The rear foot of an exercise bench must adjust in length, in at least three steps. This part joins the floor bar, a 45 mm round tube lying across, to a square guide in the post above. The guide is 32.6 mm wide inside and 100 mm long, with 3 mm corner radii. An 8 mm pin enters it from behind, 50 mm above its lower end, and carries the load.

Measured from the floor bar's axis, the pin stands at 209 mm in the tallest setting. Above the pin there is 190 mm of free room in the post. The worst test load is 1,225 N straight up from the floor, with the leg leaning 13°. It slides indoors, by hand, and 30,000 are needed a year.

A 32 x 32 x 1.5 mm tube in S235 steel fills the guide with 0.3 mm play a side. Along the leg the load is 1,225 × cos 13° = 1,194 N. The pin bears it on one wall: 1,194 / (8 × 1.5) = 99 MPa.

Four 8.5 mm holes lie 35 mm apart, from 209 mm down to 104 mm above the floor bar's axis. A fifth would bring the guide down onto the floor bar. The holes go through both the front and back walls, so the leg locks either way round.

The tube is 250 mm long. That leaves 55 mm above the top hole, so the leg fills the whole guide at full reach. Its lower end is coped to the 45 mm bar for a close weld all round. Sawing, coping and drilling are followed by welding and powder coat.

The part in FreeCAD (millimetres):

```python
"""Leg."""

import math
import FreeCAD as App
import Part
from FreeCAD import Vector

TUBE, TUBE_R = 40, 3  # spine and post
WALL = 1.5
LEG = 32  # the leg slides in the post's liners
BAR_D = 45  # floor bars
STEEP, SLOPE = 43, 13  # rise at the low and at the high end
SPINE_R, ARC_FROM, SPINE_END = 1000, 50, 1150
ARC_TO = ARC_FROM + SPINE_R * math.radians(STEEP - SLOPE)
LEG_TIP = 14.5
PIVOT_AT = SPINE_END - 20
PIVOT_OUT = 36
POST_FOOT = -266.5
KNOB_UP = 50
KNOB_AT = POST_FOOT + KNOB_UP
LEG_L, LEG_PITCH, LEG_HOLES, LEG_HOLE = 250, 35, 4, 8.5
LINER_T = 2.2
LINER_GAP = 15
LINER_DRAFT = 0.5
LEG_PLAY = (TUBE - LEG) / 2 - WALL - LINER_T  # a side
LEG_SHIFT = LEG_PLAY - ((LEG - LINER_GAP) / 2 - TUBE_R) * math.tan(math.radians(LINER_DRAFT))  # the height knob presses the leg forward onto the liners
CAP_D = 54


def place(y=0, z=0, angle=0):
    return App.Placement(Vector(0, y, z), App.Rotation(Vector(1, 0, 0), angle))


def on_spine(station, height=0):
    """A place on the spine, with y along it and z square to it."""
    turned = math.degrees((min(max(station, ARC_FROM), ARC_TO) - ARC_FROM) / SPINE_R)
    return (
        place(angle=STEEP)
        * place(min(station, ARC_FROM), -SPINE_R)
        * place(angle=-turned)
        * place(max(station - ARC_TO, 0), SPINE_R + height)
    )


FRAME = place(z=CAP_D / 2)
PIVOT = FRAME * on_spine(PIVOT_AT)
POST = PIVOT * place(PIVOT_OUT + TUBE / 2)
LEG_AXIS = POST * place(-LEG_SHIFT)
LEG_REACH = (LEG_AXIS.Base.z - CAP_D / 2) / math.cos(math.radians(SLOPE))
LEG_HOLES_AT = [LEG_REACH + KNOB_AT - k * LEG_PITCH for k in range(LEG_HOLES)]


def square_bar(size, radius):
    bar = Part.makeBox(size, size, LEG_L, Vector(-size / 2, -size / 2, LEG_TIP))
    upright = [e for e in bar.Edges if abs(e.Vertexes[0].Z - e.Vertexes[1].Z) > 1]
    return bar.makeFillet(radius, upright)


leg = square_bar(LEG, TUBE_R).cut(square_bar(LEG - 2 * WALL, TUBE_R - WALL))

# cope for the floor bar
leg = leg.cut(Part.makeCylinder(BAR_D / 2, 2 * LEG, Vector(LEG, 0, 0), Vector(-1, 0, 0)))

# through both walls: the leg locks either way round
leg = leg.cut([
    Part.makeCylinder(LEG_HOLE / 2, 2 * LEG, Vector(0, -LEG, z), Vector(0, 1, 0))
    for z in LEG_HOLES_AT
])

result = leg.removeSplitter()
Part.show(result)
```
